After its magnets are bonded, a servo rotor has to be balanced by drilling metal away at both ends. Design the ring that gives this metal. Two go on each rotor: 40,000 a year.

The ring sits on a shaft seat of 16.03 mm, against the end of the iron core, which is 28 mm across. The magnets round the core reach out to 33 mm, and their ends lie only 0.15 mm from the ring. It must not draw their flux away. The stationary bore round it is 34.2 mm, and the two rings share 7.5 mm of seat length. Speed goes up to 6000 rpm, and the ring may not creep on the shaft.

With magnet ends 0.15 mm away, an iron ring would short-circuit part of the flux. I therefore press and sinter it from austenitic stainless powder, which is practically non-magnetic yet heavy enough for small drillings to count. A plain disc with a hole is easy to press, and only the bore is reamed.

The ring is 32.5 mm across. That puts drillable metal as far out as possible while staying 0.25 mm inside the magnets' crown and 0.85 mm clear of the stationary bore. At 3.5 mm thick, the two take 7 of the 7.5 mm of seat.

The bore is 16 mm on a 16.03 mm seat, so the press fit alone holds it. A 0.6 mm lead-in at one end guides it onto the shaft.

The part in CadQuery (millimetres):

```python
"""Balance ring."""

import cadquery as cq

CORE_BORE = 16
CORE_LEAD_IN = 0.6
BALANCE_D, BALANCE_T = 32.5, 3.5  # two non-magnetic rings; the holes that balancing drills in them differ on each rotor and are left out

result = (
    cq.Workplane("XY")
    .circle(BALANCE_D / 2)
    .circle(CORE_BORE / 2)
    .extrude(BALANCE_T)
    .faces("<Z")
    .edges("%CIRCLE")
    .edges(cq.selectors.RadiusNthSelector(0))
    .chamfer(CORE_LEAD_IN)
)
```
